We want a camera above a robot's wrist, facing forward over the gripper. Two uprights rise from the wrist, each 10 mm wide, with inner faces 110 mm apart. Their flat tops are 26 mm deep from back to front, and each has an M4 thread in the middle of its width, 15 mm from the back edge.

The camera is 46 x 46 x 42 mm, weighs 80 g and hangs between the uprights by a 1/4-20 thread in its top. That thread must lie midway between them, 29 mm ahead of their back edge.

The picture should stay square to the gripper after the part has been off. Allow for a 50 N knock on the camera. Five a year.

An angle section suits this better than a flat strip. One leg lies on the uprights and carries the camera. The other hangs down behind them and squares the part each time it is refitted.

Stock angle in 6063-T6, 40 x 20 x 3 mm, needs only sawing and drilling. It is 130 mm long, flush with the uprights' outer faces. The 40 mm leg reaches forward past the uprights, far enough to hold the camera's screw, which is 3 mm ahead of them.

Two 4.5 mm holes, 120 mm apart, take the M4 screws. A 6.8 mm hole in the middle clears the 1/4-20 screw. All three go through the same leg, so one clamping does.

The hanging leg also stiffens the span. A 50 N knock in the middle gives 50 x 120 / 4 = 1.5 N m, or about 5 MPa at the hanging leg's lower edge.

The model, in CadQuery:

```python
"""Camera bridge. Angle section along x, with its corner on the axis and its long leg along y.

Drawn upside down: on the robot z points down and y forward, and the uprights' back edge lies at y = 3.
MAST_Y, BRIDGE_SCREW_Y and CAMERA_SCREW_Y count from the wrist's axis, 2 mm ahead of that edge.
"""

import cadquery as cq

CLEAR = {3: 3.4, 4: 4.5, 5: 5.5, 6: 6.6, 8: 9, 10: 11}  # ISO 273, medium
RACE = 8
RING_WIDE = 8
FOREARM_IN = 39
HAND_IN = FOREARM_IN + RACE + RING_WIDE
HAND_T = 10
MAST_Y = (-2, 24)
BRIDGE = (40, 20, 3)
BRIDGE_SCREW_Y = 13
CAMERA_SCREW_Y = 27
SIDES = (-1, 1)

HAND_X = HAND_IN + HAND_T / 2
BRIDGE_Y = MAST_Y[0] - BRIDGE[2]
BRIDGE_HOLES = [*(((s * HAND_X, BRIDGE_SCREW_Y - BRIDGE_Y), CLEAR[4]) for s in SIDES), ((0, CAMERA_SCREW_Y - BRIDGE_Y), 6.8)]

w, h, t = BRIDGE
part = (
    cq.Workplane("YZ")
    .polyline([(0, 0), (w, 0), (w, t), (t, t), (t, h), (0, h)])
    .close()
    .extrude(HAND_IN + HAND_T, both=True)
)
for point, d in BRIDGE_HOLES:
    part = part.cut(cq.Workplane("XY").moveTo(*point).circle(d / 2).extrude(t))

result = part
```
